- Pushes the gate's carriage along the case of a high vacuum valve and, with the upper links, forms a knee that locks past straight.
- Datum is the knee pin. The carriage's pin is 45 mm away; both are 4.97 mm thick. At each, the link runs in a gap of 6.4 mm.
- A third 4.97 mm pin joins the upper links, on their centre line, 13 mm from the knee toward their anchor. This link must stop against it when the knee is 3° past straight.
- Opening folds the knee 130° the other way. The case wall is then 17.3 mm from the knee pin.
- Loads: 1.4 kN of thrust when locked; up to 1.8 kN at the stop pin when somebody twists the knob to 5 N·m.
- Dry, in vacuum, baked at 150 °C; 2,500 cycles a year.
- We need 400 a year.

The link has two jobs, a strut and a stop, and one flat profile does both. The strut is 11 mm wide and 6 mm thick, which leaves 0.4 mm of play in all in its 6.4 mm gaps.

For the stop, a dog reaches 16 mm back past the knee. Its face lies 13 × sin 3° + 4.97 / 2 = 3.17 mm from the link's centre line, so it meets the stop pin at 3°. An error of 0.1 mm in that face shifts the stop by only 0.4°, so the knee still locks.

The dog is weakest near its root, where it is 6.4 mm high: 1,800 × 6.7 / (6 × 6.4² / 6) = 294 MPa. 304 yields at about 210 MPa and would bend, so I use aged 17-4PH. The inside corner has a 1.5 mm radius, and the dog's tip is rounded too. It reaches 17.2 mm from the knee, so it clears the case wall at any angle.

It is laser cut, and both 5 mm holes are reamed in one set-up.

The model, in CadQuery:

```python
"""Lower link."""

from math import radians, sin
import cadquery as cq

PIN_HOLE = 5
PIN_D = 4.97
THICK = 6
EYE_R = 5.5
LOWER_L = 45
STOP_ARM, DOG_L, DOG_W, OVER_CENTRE = 13, 16, 11, 3

face = STOP_ARM * sin(radians(OVER_CENTRE)) + PIN_D / 2  # of the dog, where the stop pin meets it
dog = (
    cq.Workplane("XY")
    .polyline([(-DOG_L, face), (LOWER_L / 2, face), (LOWER_L / 2, EYE_R), (0, DOG_W), (-DOG_L, face + 4)])
    .close()
    .extrude(THICK)
)
link = (
    cq.Workplane("XY")
    .center(LOWER_L / 2, 0)
    .slot2D(LOWER_L + 2 * EYE_R, 2 * EYE_R)
    .extrude(THICK)
    .union(dog)
    .edges("|Z")
    .filter(lambda e: e.Center().x < 1 and e.Center().y > 0)
    .fillet(1.5)
    .faces(">Z")
    .workplane(origin=(0, 0, 0))
    .pushPoints([(0, 0), (LOWER_L, 0)])
    .hole(PIN_HOLE)
)

result = link
```
